A bevel pinion drives the gear ring round a mixer drum. Fingers and gravel must be kept out of the mesh. The guard tilts with the drum's carrier while the drum turns past it.

Origin: where the drum's axis crosses the pinion's axis. "Out" runs along the pinion's axis, "up" along the drum's axis toward its mouth.
- Pinion: 301 to 330 mm out, up to 75 mm across.
- Drum wall: 292.5 mm radius.
- Gear ring: 336 mm outer radius; tooth tips 25 to 28 mm up, top edge 67 mm up.
- Pivot: a 50 mm steel cylinder on the pinion's axis, from 331 mm out.
- Carrier: a 42 mm steel tube running down from the pivot, centred 357 mm out.
- Fixed post: from 385 mm out.
- The drum may run out by 1 mm.
- Load: a knock from a shovel.
- 20,000 a year.

The drum and the gear ring already close two sides of the pinion, so the guard needs only a floor, two sides and an end wall. I fold them from one blank of 2 mm S235 in a progressive die; the corners stay open by about 3 mm, so the flanges fold freely.

The box is 108 mm wide, which leaves about 15 mm beside the pinion. Its floor lies 47 mm below the axis. Under the ring the sides stop 22 mm up, just short of the passing teeth. The end wall goes on to 60 mm up and so covers the place where the teeth meet, 4 mm outside the ring. The edges toward the drum also keep 4 mm at the nearest point: more than the run-out, too little for a finger. The floor's straight edge stands 8 mm off the round drum at its corners; the pinion is 34 mm further in, out of a fingertip's reach.

The end wall alone would not keep fingers out. It is flat and the ring is round, so at the wall's two edges, above the sides, the gap would grow to nearly 11 mm at the tooth ends. A thin finger would get in there, and the teeth meet only 25 mm further on. So each side goes on up to 60 mm outside the ring, as a lip on the same bend with its edge 336 mm out. That leaves 4 mm to the ring's rim and 7 mm to the tooth ends, with the mesh 27 mm further in; ISO 13857 asks for 20 mm behind a slot of that width. The lip runs straight for only 1 mm past the bend, too short to fold cleanly by wiping, so the die presses it home in a last strike.

A 50.2 mm hole fits the end wall over the pivot, and a slot below it straddles the carrier's tube. Both locate the guard for welding, so it needs no screws. It is powder coated with the carrier.

CAD program (CadQuery, mm):

```python
"""Pinion guard. A box round the pinion, with z along its shaft. The drum closes one end; the other end's wall also covers the teeth where they mesh."""

from math import sqrt
import cadquery as cq

BEND_R = 3
YOKE_D = 42
YOKE_X = 357
BOSS_D = 50
GUARD_T, GUARD_W, GUARD_Z, GUARD_GAP = 2, 108, (-47, 22, 60), 4  # heights of its floor, sides and end wall; gap to the drum
DRUM_T = 1.5
DRUM_R = 291
GEAR_R = 336

(floor, side, top), bend = GUARD_Z, BEND_R + GUARD_T / 2
x, wall, drum = (GUARD_W - GUARD_T) / 2, GEAR_R + GUARD_GAP + GUARD_T / 2, DRUM_R + DRUM_T + GUARD_GAP
edge, arm = sqrt(drum**2 - x**2), sqrt((YOKE_D / 2) ** 2 - (YOKE_X - wall - GUARD_T / 2) ** 2)
t = GUARD_T / 2
lip = sqrt((GEAR_R + GUARD_GAP) ** 2 - (x - t) ** 2)  # where the sides' lips end, the same gap outside the round ring

# the two sides, joined by the end wall
sides = (
    cq.Workplane("XZ", origin=(0, top, 0))
    .moveTo(-x - t, edge)
    .lineTo(-x - t, wall - bend)
    .tangentArcPoint((-x + bend, wall + t), relative=False)
    .lineTo(x - bend, wall + t)
    .tangentArcPoint((x + t, wall - bend), relative=False)
    .lineTo(x + t, edge)
    .lineTo(x - t, edge)
    .lineTo(x - t, wall - bend)
    .tangentArcPoint((x - bend, wall - t), relative=False)
    .lineTo(-x + bend, wall - t)
    .tangentArcPoint((-x + t, wall - bend), relative=False)
    .lineTo(-x + t, edge)
    .close()
    .extrude(top - floor - bend)
)

# the ring passes over the sides, and leaves only a lip of them beside the end wall
passage = cq.Workplane("XY", origin=(0, side, 0)).box(2 * GUARD_W, top, lip, centered=(True, False, False))

# the floor, bent up into the end wall
base = (
    cq.Workplane("YZ")
    .moveTo(top, wall + t)
    .lineTo(floor + bend, wall + t)
    .tangentArcPoint((floor - t, wall - bend), relative=False)
    .lineTo(floor - t, drum)
    .lineTo(floor + t, drum)
    .lineTo(floor + t, wall - bend)
    .tangentArcPoint((floor + bend, wall - t), relative=False)
    .lineTo(top, wall - t)
    .close()
    .extrude(x - bend, both=True)
)

# it fits round the pivot and the carrier's tube
boss = cq.Workplane("XY", origin=(0, 0, wall)).circle(BOSS_D / 2 + 0.1).extrude(GUARD_T, both=True)
yoke = cq.Workplane("XY", origin=(0, -GUARD_W, YOKE_X - YOKE_D / 2 - 1)).box(
    2 * arm + 0.1, GUARD_W, YOKE_D, centered=(True, False, False)
)

result = sides.cut(passage).union(base).cut(boss).cut(yoke)
```
